This is the lower half of a drone's body shell, meeting the upper half at a seam whose outline runs in each quarter through (60, 180), (129, 170), (170, 129), (184, 78) and (166, 45) mm from the centre, its corners rounded to 14 mm, with a rubber seal in a gap of 0.6 mm; it hides a plate whose underside lies 29 mm below the seam, with 2.2 mm screw heads and a foam seal under it. Eight M3 screws enter posts 12 mm below the seam at (±105, ±173) and (±176, ±106), and four diagonal tubes leave in 51.5 mm rubber collars centred 4 mm below the seam. With x to the right as seen from the front and y rearward, leg sockets of up to 43 x 26 mm pass down at (±100, -45) and (±100, 95), 22 mm cable glands at (124, 22), (124, 53) and (-118, 22), and an M6 antenna stud at (-120, -150); a lamp housing sits on the front wall 17 mm below the seam, with leads at 0 and ±33 and screws at ±17. It is rinsed daily, stands in sun, and must not hold water; 1,000 a year.

A shallow tray about 368 x 360 mm, 1,000 a year, is work for vacuum forming: one simple tool, where an injection mould of this area would cost far more. ASA stands sunlight. The walls are drawn 2 mm thick. The tray has about 1.35 times the area of its outline, so a 2 mm sheet would thin to 1.5 mm on average; it is formed from 3 mm sheet, which leaves about 2.2 mm.

Forming asks for draft and soft corners, so the walls lean 5 degrees and meet the floor in a 6 mm radius. The floor's inside lies 33 mm below the seam, which leaves 4 mm under the plate for screw heads and seal.

Everything else is routed or drilled afterward. Half-round notches of 50 mm squeeze the 51.5 mm collars. The leg windows are 50 x 31 mm and the gland windows 26 mm, so the shell can be lowered over the legs without forcing. The lamps' leads get 6 mm holes. Four 8 mm holes at (±70, ±150) drain the floor near its front and rear.

CAD program (CadQuery, mm):

```python
"""Belly. Heights count from the ground under the craft; the seam lies at z = 486."""

import math
import cadquery as cq

ARM_Z = 482  # height of the arms' axis
PLATE_T = 2
CLAMP_H = 46
FLOOR_Z = ARM_Z - CLAMP_H / 2
BODY = [(60, -180), (129, -170), (170, -129), (184, -78), (166, -45)]  # a quarter of the outline at the seam
BODY_CORNER = 14
SEAM_Z, SEAM_GAP, BELLY_Z, SHELL_T, SHELL_DRAFT = 486, 0.6, 451, 2, 5
COLLAR_R = 206
COLLAR_NOTCH = 50
POST_ALONG = 24
BELLY_SCREW_Z = 474
LAMP_X = 33
LAMP_Z = 469
BEZEL_SCREW = 17
LEAD_HOLES = [(124, 22), (124, 53), (-118, 22)]
GLAND_WINDOW = 26
BAY_DRAINS, BAY_DRAIN_D = [(x, y) for x in (-70, 70) for y in (-150, 150)], 8
WHIP_AT = (-120, -150)
WHIP_STUD = 6
GEAR_Y = 25
LEG_Y = 70
SKID_X = 280
SKID_Z = 17
LEG_LEAN = 23


def cos(degrees):
    return math.cos(math.radians(degrees))


def sin(degrees):
    return math.sin(math.radians(degrees))


def tan(degrees):
    return math.tan(math.radians(degrees))


def body_corners(inset=0.0):
    """The body's outline at the seam, moved in by inset."""
    right = BODY + [(x, -y) for x, y in reversed(BODY)]
    points = [cq.Vector(*p) for p in right + [(-x, y) for x, y in reversed(right)]]
    inward = [cq.Vector(0, 0, 1).cross((b - a).normalized()) for a, b in zip(points, points[1:] + points[:1])]
    moved = [p + (m + n) * (inset / (1 + m.dot(n))) for p, m, n in zip(points, inward[-1:] + inward, inward)]
    return [(p.x, p.y) for p in moved]


def body_outline(inset):
    """The rounded outline; its corners stay concentric as it moves in."""
    corners = body_corners(inset)
    waist_y = -BODY[3][1] - 15
    waist = cq.selectors.BoxSelector((-SKID_X, -waist_y, -1), (SKID_X, waist_y, 1))
    return (
        cq.Sketch()
        .polygon(corners + corners[:1])
        .vertices(-waist)
        .fillet(BODY_CORNER - inset)
        .reset()
        .vertices(waist)
        .fillet(BODY_CORNER + inset)
        .reset()
    )


def post_places():
    """Eight places on the outline at the seam, one on each side of each arm, each with its direction out of the body."""
    places = []
    for corner, toward in ((BODY[1], BODY[0]), (BODY[2], BODY[3])):
        for sx, sy in ((1, 1), (1, -1), (-1, -1), (-1, 1)):
            a, b = cq.Vector(sx * corner[0], sy * corner[1]), cq.Vector(sx * toward[0], sy * toward[1])
            along = (b - a).normalized()
            out = cq.Vector(along.y, -along.x, 0)
            places.append((a + along * POST_ALONG, out if out.dot(a) > 0 else out * -1))
    return places


def on_wall(place, out, z):
    """A workplane on the belly's outer wall at height z, under a place at the seam; it faces out, x runs across."""
    origin = place - out * ((SEAM_Z - z) * tan(SHELL_DRAFT)) + cq.Vector(0, 0, z)
    normal = out * cos(SHELL_DRAFT) - cq.Vector(0, 0, sin(SHELL_DRAFT))
    return cq.Workplane(cq.Plane(origin, cq.Vector(-out.y, out.x, 0), normal))


def belly_form(wall, above=0):
    inset, low = wall / cos(SHELL_DRAFT), BELLY_Z + wall
    return (
        cq.Workplane("XY", origin=(0, 0, SEAM_Z - above))
        .placeSketch(body_outline(inset - above * tan(SHELL_DRAFT)))
        .extrude(SEAM_Z + above - low, taper=SHELL_DRAFT)
        .mirror("XY", (0, 0, SEAM_Z))
        .faces("<Z")
        .edges()
        .fillet(6 - wall)
    )


LEG_X = SKID_X - (FLOOR_Z - PLATE_T - SKID_Z) * tan(LEG_LEAN)  # where a leg's axis meets the lower plate
SOCKET_WINDOW = (50, 31, 4)
SOCKET_WINDOWS = [(side * (LEG_X + 7), GEAR_Y + y) for side in (1, -1) for y in (-LEG_Y, LEG_Y)]

above_seam = cq.Workplane("XY", origin=(0, 0, SEAM_Z - SEAM_GAP / 2)).rect(500, 500).extrude(20)
belly = belly_form(0).cut(belly_form(SHELL_T, 3)).cut(above_seam)

# notches for the arms' collars
notch = cq.Workplane("YZ", origin=(COLLAR_R + 12, 0, ARM_Z)).circle(COLLAR_NOTCH / 2).extrude(-20)
for k in range(4):
    belly = belly.cut(notch.rotate((0, 0, 0), (0, 0, 1), 90 * k - 45))

# shell screws
for place, out in post_places():
    belly = belly.cut(on_wall(place, out, BELLY_SCREW_Z).workplane(offset=1).circle(3.4 / 2).extrude(-5))

# for the leads of lamps and camera, and the bezel's screws
nose = on_wall(cq.Vector(0, BODY[0][1], 0), cq.Vector(0, -1, 0), LAMP_Z).workplane(offset=1)
belly = belly.cut(nose.pushPoints([(x, 0) for x in (-LAMP_X, 0, LAMP_X)]).circle(6 / 2).extrude(-5))
belly = belly.cut(nose.pushPoints([(x, 0) for x in (-BEZEL_SCREW, BEZEL_SCREW)]).circle(3.2 / 2).extrude(-5))

# whip antenna and drains
under = cq.Workplane("XY", origin=(0, 0, BELLY_Z - 1))
belly = belly.cut(under.pushPoints([WHIP_AT]).circle((WHIP_STUD + 0.5) / 2).extrude(5))
belly = belly.cut(under.pushPoints(BAY_DRAINS).circle(BAY_DRAIN_D / 2).extrude(5))

# for the leg sockets and the cable glands
floor = cq.Workplane("XY", origin=(0, 0, BELLY_Z))
length, width, corner = SOCKET_WINDOW
belly = belly.cut(floor.pushPoints(SOCKET_WINDOWS).rect(length, width).extrude(SHELL_T).edges("|Z").fillet(corner))
belly = belly.cut(floor.pushPoints(LEAD_HOLES).circle(GLAND_WINDOW / 2).extrude(SHELL_T))

result = belly
```
